In a drone's camera gimbal, this piece turns about the roll axis and holds the camera on its pitch axis. Datum: where the axes cross. x runs along the pitch axis, y aft along the roll axis, z up, in mm.
- Camera: 21.6 wide. It reaches 12.5 forward and 8.25 back, and tilts from 20° up to 90° down.
- Roll motor: 12 across, its face at y 17, with two M1.6 holes at x ±3. Their screws can only come from the front.
- Pitch motor, on the +x side: rotor 11.6 across, flange 13 across seated at x 15.3, ear for a 1.4 screw at y 8.4, z -3.
- Bearing on the other side: 8 across, 2.5 wide, from x -12.3 to -14.8.
- A lead of up to 1.1 mm leaves each side toward the rear, with its small plug.
- It rolls 35° each way. The hull is 19.5 above, the ground 23.5 below. The ends of two rubber dampers, at x ±14 and y 3, hang from the hull to 18.3 above. The roll motor's carrier, 13 wide, passes 14 above from y 2.5 aft.
- About 20 g hang on it, at up to 11 g.
- 60,000 a year.

The load is small, 0.02 x 11 x 9.81 = 2.2 N, but the two pitch seats must stay in line. One moulding holds both. PC-ABS keeps it stiff and tough with thin walls.

It is a fork. Two side housings of 8.6 mm radius start at x ±11.3, which leaves the camera 0.5 mm on each side. A bar 13.6 mm high and 1.4 thick joins them behind the camera, from y 10.6, so the camera's back clears it by over 2 mm.

A hollow neck, open to the front, runs from the bar to the roll motor. The two screws go in through it before the camera is fitted.

The housings open outward, so motor and bearing go in from the sides. One has a rim that centres the flange and a boss for its ear. The other has an 8.1 mm seat for the bearing. Windows of 3.2 x 4.6 mm pass the leads and plugs. The tool draws along the roll axis, and two slides form the housings.

The part in CadQuery (millimetres):

```python
"""Yoke."""

import math
import cadquery as cq

PITCH_Y = -36
DRAFT = 1
PLAY = 0.1
LEAD_IN = 0.3
SMALL_PILOT = 1.1
SMALL_BOSS = 3.3
MOTOR_HOLE = 1.9
POD_IN = 11.3
POD_OUT = 18
POD_R = 8.6
POD_TAIL = 12
POD_TAIL_H = 13.6
GIMBAL_MOTOR_D = 12
GIMBAL_PCD = 6
PITCH_MOTOR_L = 5.2
ROLL_Y = -19


def lean(height, angle=DRAFT):
    return abs(height) * math.tan(math.radians(angle))


def polar(r, angle):
    return r * math.cos(math.radians(angle)), r * math.sin(math.radians(angle))


ALONG_X = cq.Vector(1, 0, 0)
ALONG_Y = cq.Vector(0, 1, 0)


def peg(d, start, end, draft, axis):
    """A round on an axis that has this diameter at its start and narrows toward its end by the draft."""
    return cq.Solid.makeCone(
        d / 2, d / 2 - lean(end - start, draft), abs(end - start), axis * start, axis * math.copysign(1, end - start)
    )


def across(x):
    """A workplane in y and z at this x."""
    return cq.Workplane("YZ", origin=(x, 0, 0))


PITCH_BASE, PITCH_FLANGE, PITCH_EAR = POD_IN + PITCH_MOTOR_L - 1.2, GIMBAL_MOTOR_D + 1, (8.4, -3)  # the ear's screw, in y and z
BEARING_D = 8
BEARING_W = 2.5
BEARING_X = -POD_IN - 1


def pod(x0, x1, wall=0, draft=0):
    """A side housing of the yoke: round in front, with a tail toward the roll motor."""
    levels = []
    for x, less in ((x0, wall), (x1, wall + lean(x1 - x0, draft))):
        r, tail, half = POD_R - less, POD_TAIL - less, POD_TAIL_H / 2 - less
        level = (
            across(x)
            .moveTo(*polar(r, 75))
            .threePointArc((-r, 0), polar(r, -75))
            .lineTo(tail, -half)
            .lineTo(tail, half)
            .close()
        )
        levels.append(level.val())
    return cq.Workplane(obj=cq.Solid.makeLoft(levels, True))


NECK_END = ROLL_Y - PITCH_Y
POD_WAY = (7.2, 10.4, 0.6, 5.2)  # in y and z: the window through which each housing's lead and its plug come out
POD_LEAD = 20  # the way that both leads leave the pitch axis, in degrees above the roll axis

bar = POD_TAIL - 1.4

# Housings, the bar between them and the neck of the roll motor
crossbar = (
    cq.Workplane("XZ", origin=(0, POD_TAIL, 0))
    .rect(2 * POD_IN + 2, POD_TAIL_H)
    .extrude(POD_TAIL - bar)
)
between = (
    cq.Workplane("XZ", origin=(0, bar, 0))
    .rect(2 * POD_IN, 40)
    .workplane(offset=bar + 12)
    .rect(2 * (POD_IN + lean(bar + 12, 0.6)), 2 * (20 + lean(bar + 12, 0.6)))
    .loft(ruled=True)
)
gimbal_holes = (
    cq.Workplane("XZ", origin=(0, NECK_END + 1, 0))
    .pushPoints([(GIMBAL_PCD / 2, 0), (-GIMBAL_PCD / 2, 0)])
    .circle(MOTOR_HOLE / 2)
    .extrude(NECK_END + 1 - bar)
)
yoke = (
    pod(POD_IN, POD_OUT)
    .mirror("YZ", union=True)
    .union(crossbar)
    .union(peg(GIMBAL_MOTOR_D + 0.2, POD_TAIL - 0.5, NECK_END, DRAFT, ALONG_Y))
    .cut(between)
    .cut(peg(GIMBAL_MOTOR_D - 2.3, NECK_END - 1.4, bar - 1, -DRAFT, ALONG_Y))
    .cut(gimbal_holes)
    .cut(pod(POD_OUT, POD_IN + 1.4, 1.1, DRAFT).mirror("YZ", union=True))
)

# Left: seat, centring rim and screw boss of the pitch motor. Right: seat of the bearing
ear = (
    across(PITCH_BASE)
    .center(7, 0)
    .rect(14, 3.5)
    .extrude(POD_OUT - PITCH_BASE)
    .rotate((0, 0, 0), (1, 0, 0), math.degrees(math.atan2(*PITCH_EAR[::-1])))
)
rim = (
    across(POD_IN + 1)
    .circle(POD_R - 0.5)
    .extrude(PITCH_BASE + 0.9 - POD_IN - 1)
    .cut(across(PITCH_BASE).circle((PITCH_FLANGE + PLAY) / 2).extrude(POD_OUT - PITCH_BASE))
    .cut(ear)
)
boss = across(POD_IN + 1).moveTo(*PITCH_EAR).circle((SMALL_BOSS + 1.8) / 2).extrude(PITCH_BASE - POD_IN - 1)
pilot = across(POD_IN - 1).moveTo(*PITCH_EAR).circle(SMALL_PILOT / 2).extrude(PITCH_BASE - POD_IN + 1)
yoke = (
    yoke.union(rim)
    .union(boss)
    .cut(peg(GIMBAL_MOTOR_D + 0.1, POD_IN - 1, PITCH_BASE, -0.6, ALONG_X))
    .cut(pilot)
)

mouth = BEARING_X - BEARING_W
yoke = (
    yoke.union(across(mouth).circle((BEARING_D + 2.8) / 2).extrude(BEARING_W))
    .cut(across(-POD_OUT).circle((BEARING_D + PLAY) / 2).extrude(BEARING_X + POD_OUT))
    .cut(across(-POD_OUT).circle((BEARING_D - 1) / 2).extrude(POD_OUT - POD_IN + 1))
    .cut(peg(BEARING_D - PLAY, mouth + LEAD_IN + PLAY, mouth - PLAY, -45, ALONG_X))
)

y0, y1, z0, z1 = POD_WAY
window = (
    across(POD_IN - 0.5)
    .center((y0 + y1) / 2, (z0 + z1) / 2)
    .rect(y1 - y0, z1 - z0)
    .extrude(POD_OUT - POD_IN + 0.5)
    .edges("|X")
    .fillet(0.8)
)
# a gap in the rim for the pitch motor's lead
gap = (
    across(PITCH_BASE - 2)
    .center(7, 0)
    .rect(4, 2.6)
    .extrude(POD_OUT - PITCH_BASE + 2)
    .rotate((0, 0, 0), (1, 0, 0), POD_LEAD)
)
yoke = yoke.cut(window).cut(window.mirror("YZ")).cut(gap)

result = yoke
```
